This plate is the roof of a welded, oil-filled gear case, and the pelleting head stands on it. Datum is the upright main shaft's axis.

- Head: foot Ø190, spigot Ø71.94 pointing down, six M8 bolts on Ø160, the first to the right. It holds the shaft's bearings, so its seat decides how the gears mesh.
- Case walls below, over their outsides: the front 47 mm ahead of the axis, the sides 118 mm out. From 46 mm behind the axis they slant in to a back wall 140 mm wide, 96 mm behind.
- Two posts, 6 × 35 mm, under the front corners, from 71 to 106 mm ahead and 121 mm out.
- Oil filler: a Ø20 neck, 101 mm to the right and 46 mm behind.

Head, hopper and meal weigh about 35 kg. At 167 N m, the crown gear's teeth push sideways with 167,000 / 68 = 2.5 kN. We make 1,000 a year.

The head's seat must be true to the gears, yet the plate sits in a weldment that pulls as it cools. So I laser-cut the plate from 10 mm S235, weld it in, and only then face the seat and bore the pilot.

Facing takes 2 mm over Ø192, 1 mm past the foot all round. The 8 mm left gives each M8 bolt more than six turns of thread. The Ø72 bore centres the spigot with 0.06 mm of play. It takes the gears' side push at 2,456 / (72 × 8) = 4.3 N/mm², so the bolts need not locate the head.

The outline follows the case, 242 mm wide, with its rear corners cut off. It stands 3 to 4 mm proud of the side and back walls, as a ledge for the oil-tight fillet weld. In front it reaches out over the two posts.

A Ø13 hole lets oil in under the filler neck, which stands 5 mm clear of the machined seat.

The part in CadQuery (millimetres):

```python
"""Stand top."""

import cadquery as cq

STAND_W = 242
STAND_T = 8
STAND_FRONT = 106
STAND_BACK = 100
CASE_SIDE = 46
CASE_BACK_W = 140
FACING, FACING_ROOM = 2, 1  # the head's seat is milled so deep into the welded plate, and so far past the head's foot
FILLER = (101, 46)
OIL_HOLE = 13
FOOT_D = 190
FOOT_PCD = 160
FOOT_BOLTS = 6
QUILL_D = 72

half, back = STAND_W / 2, CASE_BACK_W / 2 + 2
result = (
    cq.Workplane("XY")
    .polyline([(-half, -STAND_FRONT), (half, -STAND_FRONT), (half, CASE_SIDE + 2), (back, STAND_BACK),
               (-back, STAND_BACK), (-half, CASE_SIDE + 2)])
    .close()
    .extrude(STAND_T + FACING)
    .edges("|Z").edges("<Y").fillet(2)
    .edges("|Z").filter(lambda e: e.Center().y > 0).fillet(6)
    .faces(">Z").workplane(origin=(0, 0, 0))
    .cboreHole(QUILL_D, FOOT_D + 2 * FACING_ROOM, FACING)
    .polarArray(FOOT_PCD / 2, 0, 360, FOOT_BOLTS)
    .hole(8)  # M8
    .pushPoints([FILLER])
    .hole(OIL_HOLE)
)
```
